A stepper motor's rotor has two toothed iron cores, each 17 mm long, with a magnet between them. Design the sheet that they are piled from; we use 1.32 million a year.

From the shaft's axis outward: the cores slide onto a 17.95 mm seat and are bonded there. Each sits on its own 4 mm wide key, whose top is 10.5 mm from the axis. The two keys are a quarter turn apart. The stator around them has a 49.15 mm bore and teeth on a 7.2° pitch, and the air gap is to be 0.075 mm.

The second core's teeth must stand exactly half a pitch from the first's. An assembler must not be able to get this wrong, whichever face of a core goes on first. Each core passes on half of the 4.5 N m holding torque. The rim is ground after assembly.

A 7.2° pitch means 50 teeth, and the gap sets the ground rim at 49 mm. A quarter turn is 12.5 pitches, so the two keys already shift the cores by half a tooth: one sheet, from one progressive die, does for both.

The key notch lies on the middle of a tooth. The tooth pattern is therefore the same seen from either face, and a core can't go on wrongly. The notch is 4.03 mm wide and reaches 10.8 mm from the axis, 0.3 above the key. At the 9 mm bore radius, 2.25 N m puts about 250 N on each key.

The gaps between teeth are half round and 1.9 mm wide, which leaves teeth of about 1.2 mm. The material is 0.5 mm M400-50A. Four half-sheared pegs lock each sheet into the next, and four 5 mm holes guide the strip through the die.

The rim needs stock for the grinding. The 18 mm bore lets a core sit 0.025 mm off centre on its seat; cut at 49 mm, such a core would run true only once ground to 48.95 mm, and the air gap would be 0.1 mm instead of 0.075. The die therefore cuts the rim at 49.3 mm, which leaves 0.15 mm a side to grind off. The gaps between teeth are centred on the 49 mm circle, so they are half round once the rim is ground.

CAD program (build123d, mm):

```python
"""Rotor lamination."""

from math import cos, radians, sin
from build123d import *

SHEET_T = 0.5
ROTOR_D = 49  # as ground; the gaps between teeth are centred on it
RIM_STOCK = 0.15  # a side, ground off after assembly
ROTOR_TEETH = 50
TOOTH_PITCH = 360 / ROTOR_TEETH
TOOTH_GAP = 1.9
LOCK_D, LOCK_H, LOCK_GRIP = 2.5, 0.25, 0.02  # half-sheared pegs lock each lamination into the next; a pile's last one has holes for them
CORE_BORE = 18
DIE_PILOT_D, DIE_PILOT_R = 5, 16
CORE_KEY_W = 4
CORE_NOTCH_TO = 10.8
CORE_NOTCH_PLAY = 0.03
LOW = (Align.CENTER, Align.CENTER, Align.MIN)


def turned(points, angle):
    """Points (x, y, ...) turned about the axis."""
    c, s = cos(radians(angle)), sin(radians(angle))
    return [(x * c - y * s, x * s + y * c, *rest) for x, y, *rest in points]


def four_times(points):
    return [p for k in range(4) for p in turned(points, 90 * k)]


DIE_PILOTS = four_times([(DIE_PILOT_R, 0)])
ROTOR_LOCKS = turned(DIE_PILOTS, 45)
ROTOR_GAPS = [turned([(ROTOR_D / 2, 0)], (k + 0.5) * TOOTH_PITCH)[0] for k in range(ROTOR_TEETH)]


def core_notch_corners():
    half = (CORE_KEY_W + CORE_NOTCH_PLAY) / 2
    return [(CORE_BORE / 2 - 1, -half, 0.3), (CORE_NOTCH_TO, -half, 0.3), (CORE_NOTCH_TO, half, 0.3), (CORE_BORE / 2 - 1, half, 0.3)]


def profile(corners):
    """A face through corners, each rounded by its own radius."""
    with BuildSketch(mode=Mode.PRIVATE) as sketch:
        Polygon(*[c[:2] for c in corners], align=None)
        for x, y, r in corners:
            if r:
                fillet(sketch.vertices().sort_by_distance((x, y, 0))[0], r)
    face = sketch.face()
    return face if face.normal_at().Z > 0 else -face


def rotor_face():
    with BuildSketch(mode=Mode.PRIVATE) as blank:
        Circle(ROTOR_D / 2 + RIM_STOCK)
        Circle(CORE_BORE / 2, mode=Mode.SUBTRACT)
        add(profile(core_notch_corners()), mode=Mode.SUBTRACT)
        with Locations(*ROTOR_GAPS):
            Circle(TOOTH_GAP / 2, mode=Mode.SUBTRACT)
        with Locations(*DIE_PILOTS):
            Circle(DIE_PILOT_D / 2, mode=Mode.SUBTRACT)
    return blank.face()


face = rotor_face()
locks = ROTOR_LOCKS

with BuildPart(mode=Mode.PRIVATE) as sheet:
    extrude(face, amount=SHEET_T)
    with Locations(*locks):
        Cylinder(LOCK_D / 2, LOCK_H, align=LOW, mode=Mode.SUBTRACT)
    with Locations(*[(x, y, SHEET_T) for x, y in locks]):
        Cylinder((LOCK_D + LOCK_GRIP) / 2, LOCK_H, align=LOW)

result = sheet.part
```
